Design the lower half of the tapering tail skin of an underwater vehicle. The upper half has the same outline, and tooling for both together must stay cheap. Ten a year.

Datum is the hull joint at the front, on the axis; measure aft. The skin starts at 19 mm with a radius of 266.5, passes 240 at 647, and ends at 1,273 with about 95. The halves meet at axis height.

M6 screws with 12 mm washers go straight up at 141, 387, 633, 879 and 1,125 mm, at 239, 232, 217, 188 and 132 mm off centre, and sit deep inside.

Two fork tips, 20 mm thick in all and centred on the axis height, pass through the skin aft of 1,247 mm. A shore plug, 24 mm across, goes in from starboard at 550 mm, 123 below the axis.

A clamp band round the joint reaches 16 mm aft, as far out as the skin.

The tail floods, and must drain on deck. Sun and sea; no pressure difference.

The outline curves in two directions, so flat sheet can't be rolled to it. I vacuum-form ASA, which stands the sun, to a 5 mm wall. One mould serves upper and lower half, and a router cuts what differs.

The half skin is widest at the seam, so it comes off the mould without undercuts.

Ten openings let the fairing screws and their key in. They are 13 mm wide and 16 long, since a formed shell holds its length to about half a per cent only.

At the small end a notch on each side, 26 mm long and reaching 13 mm below the axis, clears the 20 mm fork tips.

For the shore plug I cut a slot 110 x 26 mm from below. The skin is steep there, so from the side the slot is about 35 mm high in the clear, enough for the plug and its lead.

Two drain slots, 180 x 24 mm, lie 275 mm aft of the joint and 160 mm off centre. They let most of the water out fast, but their lower edges lie about 48 mm above the skin's lowest point, which is at its front edge. The rest can leave only there, through the 3 mm gap between skin and clamp band, and that gap can close: half a per cent of the skin's 1,254 mm is 6 mm, and in the sun it grows nearly 4 mm more than the frame. So the part as drawn doesn't surely drain. It must get a 12 mm hole at the very bottom, 35 mm aft of the joint, which the router can cut with the slots.

The model, in CadQuery:

```python
"""Tail belly, drawn upside down: z points down, y to starboard, and x forward from a point on the axis 1530 mm aft of the front joint."""

import math
import cadquery as cq

HULL_R = 266.5
SKIN, SEAM = 5, 0.5  # fairing wall; half of the gap along the side seam
JOINTS = (1530, 2480, 3430, 4730, 5570)  # stations of the five bands
BAND_GAP = 19  # from a joint to the fairing's end
TAIL_ARCS = ((7500, 4.8), (2250, 21.2))  # radius of each arc of the outline, and the slope at its end
TAIL_END = 257
TAIL_SCREWS = [405 + 246 * k for k in range(5)]
SCREW_LINE = 0.9  # the cover screws stand at this share of the skin's radius
KEY_HOLE = 13
KEY_LENGTH = 16
FORK_NOTCH = (26, 26)  # length and height of the notch for a fork tip
SHORE_X, SHORE_Y, SHORE_OPENING = 980, -211, (110, 26)
TAIL_DRAIN = (1255, 160, 180, 24)  # station, offset, length, width
SIDES = (1, -1)


def sin(angle):
    return math.sin(math.radians(angle))


def cos(angle):
    return math.cos(math.radians(angle))


def skin_arcs():
    """Centre, radius and the two slopes of each arc of the tail outline, from its joint outward."""
    x, r, start = JOINTS[0] - BAND_GAP, HULL_R, 0
    for radius, slope in TAIL_ARCS:
        centre = (x + radius * sin(start), r - radius * cos(start))
        yield centre, radius, -start, -slope
        x, r, start = centre[0] - radius * sin(slope), centre[1] + radius * cos(slope), slope


def skin_r(x):
    """Radius of the tail skin at a station."""
    for (cx, cr), radius, _, last in skin_arcs():
        if abs(x - cx) <= radius * abs(sin(last)):
            break
    return cr + math.sqrt(radius**2 - (x - cx) ** 2)


def skin_points(inset=0):
    """Start, middle and end of each arc of the tail outline, from its joint to its end."""
    arcs = []
    for (cx, cr), radius, first, last in skin_arcs():
        radius -= inset
        if abs(last) == TAIL_ARCS[-1][1]:
            last = math.degrees(math.asin((TAIL_END - cx) / radius))
        arcs.append([(cx + radius * sin(a), cr + radius * cos(a)) for a in (first, (first + last) / 2, last)])
    return arcs


def screw_y(x):
    return round(SCREW_LINE * skin_r(x))


# Half of the tail skin
outer, inner = skin_points(), skin_points(SKIN)
profile = cq.Workplane("XY").moveTo(*outer[0][0])
for _, middle, end in outer:
    profile = profile.threePointArc(middle, end)
profile = profile.lineTo(*inner[-1][2])
for start, middle, _ in reversed(inner):
    profile = profile.threePointArc(middle, start)

upper_half = cq.Workplane("XY", origin=(0, 0, SEAM)).box(
    2 * JOINTS[0], 3 * HULL_R, 2 * HULL_R, centered=(True, True, False)
)
belly = profile.close().revolve(360, (0, 0, 0), (1, 0, 0)).intersect(upper_half)

# Openings for the cover screws
screw_slots = (
    cq.Workplane("XY")
    .pushPoints([(x, s * screw_y(x)) for x in TAIL_SCREWS for s in SIDES])
    .slot2D(KEY_LENGTH, KEY_HOLE)  # long, since a formed shell holds its length to 0.5% only
    .extrude(HULL_R)
)
fork_notch = cq.Workplane("XY", origin=(TAIL_END, 0, 0)).box(2 * FORK_NOTCH[0], 2 * HULL_R, FORK_NOTCH[1])

shore_opening = cq.Workplane("XY").center(SHORE_X, -SHORE_Y).slot2D(*SHORE_OPENING).extrude(2 * HULL_R)
drains = (
    cq.Workplane("XY")
    .pushPoints([(TAIL_DRAIN[0], s * TAIL_DRAIN[1]) for s in SIDES])
    .slot2D(*TAIL_DRAIN[2:])
    .extrude(2 * HULL_R)
)

result = belly.cut(screw_slots).cut(fork_notch).cut(shore_opening).cut(drains)
```
